This housing closes the rear of an actuator's tube and carries the motor above it. Datum: the tube's rear face and the screw axis.
- Tube: 51 mm square without its feet, four M6 threads on a 40 mm square.
- Bearing housing: a 39.97 mm spigot stands 3 mm out. Its 45 mm shoulder pushes rearward with 1,740 N.
- Motor adapter: 60 mm square, its rear face at 11 mm, centred 58.43 mm up. It has a 38 x 2.5 mm spigot and M4 threads at ±20 across and ±18 mm high, and must slide ±1.5 mm to tension the belt.
- The belt, with the pulleys' teeth and flanges, runs between 14 and 27 mm. Ahead of it, a lock nut of 25 mm diameter turns on the screw's shaft.
- Rear plate at 28 mm: M4 screws at ±26 mm across, 0 and 58.43 mm up; 3 mm dowels at -26 and 84 mm.
- Switch cables leave the tube at ±23 across, 14.3 mm below the axis.
- Base plate 31 mm below; width up to 70 mm.
- 3,000 a year.

A deep tray with bosses, at 3,000 a year, is worth a die, so it is cast in A380. Outer walls have 1.5 degrees of draft and inner ones 3. Walls and floor are 3 mm thick.

The outline is 60 x 118 mm and stays 1 mm above the base plate. A nose, 51 mm square, reaches forward 11 mm to the tube, so the motor adapter can sit in front of the floor. The thrust passes through this nose into four M6 bolts. A milled 40 mm seat centres the case on the bearing housing.

The adapter's spigot gets an opening 38.2 mm wide and its screws get 4.5 mm slots, all 3 mm longer than wide: ±1.5 mm of tensioning. Behind, four bosses take M4 threads 11.5 mm deep, and two more take the dowels. Notches 4 mm wide at the sides of the nose let the switch cables out. The outside is painted, with the machined faces masked.

The model, in CadQuery:

```python
"""Belt case."""

import math
import cadquery as cq

EDGE = 0.3
TAP_DRILL = {3: 2.5, 4: 3.3, 5: 4.2, 6: 5, 8: 6.8}
PITCH = {2: 0.4, 3: 0.5, 4: 0.7, 5: 0.8, 6: 1, 8: 1.25}
CLEARANCE = {2: 2.2, 3: 3.4, 4: 4.5, 6: 6.6}
DRILL_POINT = 118
TUBE_WIDTH = 51
LOBE_R = 5.5
BOLT_SQUARE = 40
MOUNT_THREAD = 6
SWITCH_Y = -14.3
BELT_PITCH = 3
BELT_TEETH = 66
MOTOR_TEETH, SCREW_TEETH = 30, 24
CASE_WIDTH, CASE_BOTTOM, CASE_TOP, CASE_R = 60, -30, 88, 5
CASE_FRONT, CASE_LENGTH = 11, 28
CASE_WALL = 3
OUTER_DRAFT, INNER_DRAFT, CAST_FILLET, SMALL_FILLET = 1.5, 3, 1, 0.6
CASE_SEAT_D, CASE_SEAT_DEPTH = 40, 4
CASE_THROAT, CASE_THROAT_AT = 46, 3.5
LEAD_NOTCH_D, LEAD_NOTCH_LENGTH, LEAD_NOTCH_X = 4, 5.5, 24.5  # lets a switch's lead out of its groove
LID_THREAD, LID_SCREW_X, LID_TAP_DEPTH, LID_BOSS_R = 4, 26, 11.5, 4
DOWEL_D = 3
DOWEL_INSET = 4
DOWEL_DEPTH = 5
DOWEL_BOSS_R = 3
GUARD_WIDTH, GUARD_FROM, GUARD_TO, GUARD_WALL, GUARD_END = 15, 21.5, 32, 3.2, 24
REAMER_RUN_OUT = 0.6  # a dowel hole is drilled this much deeper than it is reamed
TENSION_TRAVEL = 3
ADAPTER_SPIGOT_D = 38
ADAPTER_THREAD = 4
ADAPTER_SCREW_X = 20
ADAPTER_SCREW_Y = 18
MOTOR_PITCH_D, SCREW_PITCH_D = (teeth * BELT_PITCH / math.pi for teeth in (MOTOR_TEETH, SCREW_TEETH))
BELT_SPANS = BELT_PITCH * (BELT_TEETH - (MOTOR_TEETH + SCREW_TEETH) / 2)
CENTRES = round((BELT_SPANS + math.sqrt(BELT_SPANS**2 - 2 * (MOTOR_PITCH_D - SCREW_PITCH_D) ** 2)) / 4, 2)
CASE_FLOOR = CASE_FRONT + CASE_WALL
SQUARE_HOLES = [(sx * BOLT_SQUARE / 2, sy * BOLT_SQUARE / 2) for sx, sy in ((1, 1), (-1, 1), (-1, -1), (1, -1))]
LID_HOLES = [(LID_SCREW_X, 0), (LID_SCREW_X, CENTRES), (-LID_SCREW_X, CENTRES), (-LID_SCREW_X, 0)]
DOWEL_HOLES = [(0, CASE_BOTTOM + DOWEL_INSET), (0, CASE_TOP - DOWEL_INSET)]
ADAPTER_HOLES = [(sx * ADAPTER_SCREW_X, sy * ADAPTER_SCREW_Y) for sx, sy in ((1, 1), (-1, 1), (-1, -1), (1, -1))]


def turned(outline):
    """A turned piece, from its outline of diameters and heights, closed along the axis."""
    points = [(d / 2, z) for d, z in outline]
    return cq.Workplane("XZ").polyline(points).close().revolve(360, (0, 0, 0), (0, 1, 0))


def drill_depth(thread, depth):
    """How deep the tap drill goes at its full diameter."""
    return depth + 2 * PITCH[thread]


def point_length(d):
    return d / 2 / math.tan(math.radians(DRILL_POINT / 2))


def tapped_hole(thread, depth):
    """A blind tapped hole, from z = 0 down, to be cut from a piece."""
    d, drilled = TAP_DRILL[thread], drill_depth(thread, depth)
    return turned([(0, -drilled - point_length(d)), (d, -drilled), (d, -depth), (thread, -depth), (thread, 0), (0, 0)])


def dowel_hole(d, depth):
    """A blind dowel hole with a flat floor and a lead-in, from z = 0 down."""
    return turned([(0, -depth), (d, -depth), (d, -EDGE), (d + 2 * EDGE, 0), (0, 0)])


def lean(depth, draft):
    return depth * math.tan(math.radians(draft))


def rounded_rect(width, height, radius, y=0.0):
    return cq.Sketch().push([(0, y)]).rect(width, height).reset().vertices().fillet(radius).reset()


def case_outline(inset):
    return rounded_rect(
        CASE_WIDTH - 2 * inset, CASE_TOP - CASE_BOTTOM - 2 * inset, CASE_R - inset, (CASE_TOP + CASE_BOTTOM) / 2
    )


def nose_outline(inset):
    width = TUBE_WIDTH + 2 * lean(CASE_FRONT, OUTER_DRAFT) - 2 * inset
    return rounded_rect(width, width, LOBE_R - inset)


def case_room(inset):
    """The inside of the case: the wall, with a boss for each screw and dowel."""

    def at_boss(v):
        p = v.Center()
        return min(math.hypot(p.x - x, p.y - y) for x, y in LID_HOLES + DOWEL_HOLES) < LID_BOSS_R + inset + 0.01

    wall = CASE_WALL + inset
    return (
        rounded_rect(
            CASE_WIDTH - 2 * wall,
            CASE_TOP - CASE_BOTTOM - 2 * wall,
            CASE_R - wall + 0.5,
            (CASE_TOP + CASE_BOTTOM) / 2,
        )
        .push(LID_HOLES)
        .circle(LID_BOSS_R + inset, mode="s")
        .reset()
        .push(DOWEL_HOLES)
        .circle(DOWEL_BOSS_R + inset, mode="s")
        .reset()
        .clean()
        .vertices()
        .filter(at_boss)
        .fillet(2 * CAST_FILLET - inset)
        .reset()
    )


def guard_outline(inset):
    """A U, open towards +Y."""
    middle = (GUARD_FROM + GUARD_TO) / 2
    length = GUARD_TO - GUARD_FROM
    return (
        cq.Sketch()
        .push([(0, middle)])
        .rect(GUARD_WIDTH - 2 * inset, length - 2 * inset)
        .reset()
        .push([(0, middle + GUARD_WALL)])
        .rect(GUARD_WIDTH - 2 * GUARD_WALL + 2 * inset, length + 2 * inset, mode="s")
        .reset()
        .vertices(">>Y[1]")
        .fillet(1.2 * CAST_FILLET + inset)
        .reset()
        .vertices(">Y or <Y")
        .fillet(1.2 * CAST_FILLET - inset)
        .reset()
    )


def throat_outline(inset):
    """Round the bosses and past the guard."""
    return (
        cq.Sketch()
        .circle(CASE_THROAT / 2 + lean(CASE_LENGTH - CASE_FLOOR, INNER_DRAFT) - inset)
        .push(LID_HOLES)
        .circle(LID_BOSS_R + EDGE + inset, mode="s")
        .reset()
        .push(DOWEL_HOLES)
        .circle(DOWEL_BOSS_R + EDGE + inset, mode="s")
        .reset()
        .push([(0, GUARD_FROM - inset + CASE_THROAT / 2)])
        .rect(2 * CASE_THROAT, CASE_THROAT, mode="s")
        .reset()
        .clean()
        .vertices()
        .fillet(3 * CAST_FILLET - inset)
        .reset()
    )


def drafted(outline, start, end, angle, rounding=0.0):
    """An outline pulled along Z from start to end, narrowing by the draft angle, with its far edge rounded."""
    near = outline(0.0).moved(cq.Location((0, 0, start)))
    far = outline(lean(abs(end - start), angle)).moved(cq.Location((0, 0, end)))
    pulled = cq.Workplane("XY").placeSketch(near, far).loft(ruled=True)
    if rounding:
        pulled = pulled.faces(">Z" if end > start else "<Z").edges().fillet(rounding)
    return pulled


def roots_on(part, z):
    """The edges where something stands on the flat face at this height."""
    level = [f for f in part.faces("|Z").vals() if abs(f.Center().z - z) < 0.01]
    floor = max(level, key=lambda f: f.Area())
    return [edge for wire in floor.innerWires() for edge in wire.Edges()]


def case_shell():
    """The belt case as it leaves the die, without its openings."""
    shell = (
        drafted(case_outline, CASE_LENGTH, CASE_FRONT, OUTER_DRAFT, SMALL_FILLET)
        .union(drafted(nose_outline, CASE_FRONT, 0, OUTER_DRAFT))
        .cut(drafted(case_room, CASE_LENGTH, CASE_FLOOR, INNER_DRAFT, CAST_FILLET))
        .union(drafted(guard_outline, CASE_FLOOR, GUARD_END, INNER_DRAFT))
    )
    shell = shell.newObject([*roots_on(shell, CASE_FRONT), *roots_on(shell, CASE_FLOOR)]).fillet(SMALL_FILLET)
    # The core goes on through the floor, down to the housing's seat
    return shell.cut(drafted(throat_outline, CASE_LENGTH, CASE_THROAT_AT, INNER_DRAFT, CAST_FILLET))


seat = turned(
    [(0, 0), (CASE_SEAT_D + 2 * EDGE, 0), (CASE_SEAT_D, EDGE), (CASE_SEAT_D, CASE_SEAT_DEPTH), (0, CASE_SEAT_DEPTH)]
)
openings = (
    cq.Workplane("XY")
    .pushPoints([(0, CENTRES)])
    .slot2D(TENSION_TRAVEL + ADAPTER_SPIGOT_D + 0.2, ADAPTER_SPIGOT_D + 0.2, 90)
    .pushPoints([(x, CENTRES + y) for x, y in ADAPTER_HOLES])
    .slot2D(TENSION_TRAVEL + CLEARANCE[ADAPTER_THREAD], CLEARANCE[ADAPTER_THREAD], 90)
    .pushPoints(SQUARE_HOLES)
    .circle(CLEARANCE[MOUNT_THREAD] / 2)
    .extrude(CASE_FLOOR)
)
case = case_shell().cut(seat).cut(openings)

for side in (1, -1):
    notch_end = (side * LEAD_NOTCH_X, SWITCH_Y, LEAD_NOTCH_LENGTH - LEAD_NOTCH_D / 2)
    slot = (
        cq.Workplane("YZ", origin=(side * LEAD_NOTCH_X, 0, 0))
        .center(SWITCH_Y, 0)
        .slot2D(2 * LEAD_NOTCH_LENGTH, LEAD_NOTCH_D, 90)
        .extrude(side * LEAD_NOTCH_D)
    )
    ball = (
        cq.Workplane("XY")
        .sphere(LEAD_NOTCH_D / 2)
        .rotate((0, 0, 0), (0, 0, 1), 90 - 90 * side)
        .translate(notch_end)
    )
    groove = cq.Workplane("XY", origin=notch_end).circle(LEAD_NOTCH_D / 2).extrude(-LEAD_NOTCH_LENGTH)
    case = case.cut(slot).cut(ball).cut(groove)

for x, y in LID_HOLES:
    case = case.cut(tapped_hole(LID_THREAD, LID_TAP_DEPTH).translate((x, y, CASE_LENGTH)))
for x, y in DOWEL_HOLES:
    case = case.cut(dowel_hole(DOWEL_D - 0.02, DOWEL_DEPTH + REAMER_RUN_OUT).translate((x, y, CASE_LENGTH)))

result = case
```
